Distances are along a level shaft, measured from the axis of an upright crown gear that drives it.

- The pinion must turn the shaft at twice the crown's speed. The shaft carries the wheel that swings a toy robot away from a table's edge.
- Crown: 20 teeth, module 0.5, from 4.8 to 5.8 mm; its pitch plane is 2.5 mm above the shaft.
- Shaft: 2.4 mm thick up to 4.6 mm, then a short cone down to a knurled 2 mm.
- A cam, pressed on next, must come to rest at 7.4 mm.
- A swinging fork begins at 7.45 mm; its prongs stand 2.75 mm to each side of the shaft.
- Torque 4.4 mN m in a turn, 15 if the wheel is gripped and the motor stalls.
- 300 rpm, greased; 100,000 a year.

Twice the speed of 20 teeth means 10 teeth, 6 mm over the tips. That is wider than the 5.5 mm between the fork's prongs, so the teeth must end well before the fork. They are 1.6 mm wide and stop at 6.2 mm: they cover the crown's 1 mm of tooth and leave 1.25 mm for the fork to swing and tip.

A 3.6 mm collar, which fits between the prongs, carries on to 7.4 mm. It makes the part 2.8 mm long, and the cam stops on its end.

The 1.96 mm bore has a 0.2 mm lead-in that seats on the shaft's cone, so pressing ends at the right place.

In a turn the tooth force is 4.4 / 2.5 = 1.8 N, and acetal sees about 1.8 / (1 × 0.5 × 0.2) = 18 MPa. With the wheel gripped this rises to about 60 MPa, close to acetal's limit, and has to be tested.

The model, in FreeCAD:

```python
"""Turning pinion. z = 0 is its toothed end, 4.6 mm from the crown's axis; z runs along the shaft, away from the crown."""

import FreeCAD as App
import Part
from FreeCAD import Vector
from math import acos, cos, degrees, pi, radians, sin, tan

SHAFT_D = 2
PRESS_BORE = 1.96  # pressed on a knurl whose crests stand to 2.12; shafts are drawn plain
SEAT_D = 2.4  # the shaft's thicker length, which ends in a cone at the pinion
SEAT_STEP = (SEAT_D - SHAFT_D) / 2
MODULE, PRESSURE_ANGLE, BACKLASH = 0.5, 20, 0.08
TURN_TEETH = 10
LOW_PINION_FROM = 4.6
TURN_PINION_W = 1.6  # its teeth end short of the swinging fork
AXLE_X = -19.4
TURN_PINION_X = AXLE_X - LOW_PINION_FROM  # the toothed end, from the robot's middle; the crown's axis is at AXLE_X, the cam at -CAM_X
CAM_X = 26.8
COLLAR_D = 3.6
TURN_PINION_L = TURN_PINION_X + CAM_X  # the left cam stops on it


def polar(length, angle):
    return Vector(length * cos(radians(angle)), length * sin(radians(angle)), 0)


def bore(d, depth, lead):
    """The room of an upright hole, with a lead-in at its mouth."""
    mouth = Part.makeCone(d / 2 + lead, d / 2, lead)
    room = Part.makeCylinder(d / 2, depth - lead, Vector(0, 0, lead))
    return mouth.fuse(room)


def spur(teeth):
    """An involute gear's outline, with a tooth on +x."""
    pitch = MODULE * teeth / 2
    base, root, tip = pitch * cos(radians(PRESSURE_ANGLE)), pitch - 1.25 * MODULE, pitch + MODULE
    roll = lambda r: tan(acos(base / r)) - acos(base / r)
    half = lambda r: degrees((pi * MODULE / 2 - BACKLASH) / (2 * pitch) + roll(pitch) - roll(max(r, base)))
    radii = (base, (base + tip) / 2, tip)
    step = 360 / teeth
    foot = half(base)
    edges = []
    for i in range(teeth):
        a = i * step
        rising = [polar(r, a - half(r)) for r in radii]
        falling = [polar(r, a + half(r)) for r in reversed(radii)]
        edges += [
            Part.LineSegment(polar(root, a - foot), rising[0]).toShape(),
            Part.Arc(*rising).toShape(),
            Part.LineSegment(rising[-1], falling[0]).toShape(),
            Part.Arc(*falling).toShape(),
            Part.LineSegment(falling[-1], polar(root, a + foot)).toShape(),
            Part.Arc(polar(root, a + foot), polar(root, a + step / 2), polar(root, a + step - foot)).toShape(),
        ]
    return Part.Face(Part.Wire(edges))


teeth = TURN_TEETH
width = TURN_PINION_W
length = TURN_PINION_L
hub_d = COLLAR_D
bore_d = PRESS_BORE
lead = SEAT_STEP

pinion = spur(teeth).extrude(Vector(0, 0, width))
hub = Part.makeCylinder(hub_d / 2, length - width, Vector(0, 0, width))
pinion = pinion.fuse(hub).cut(bore(bore_d, length, lead))

result = pinion.removeSplitter()
Part.show(result)
```
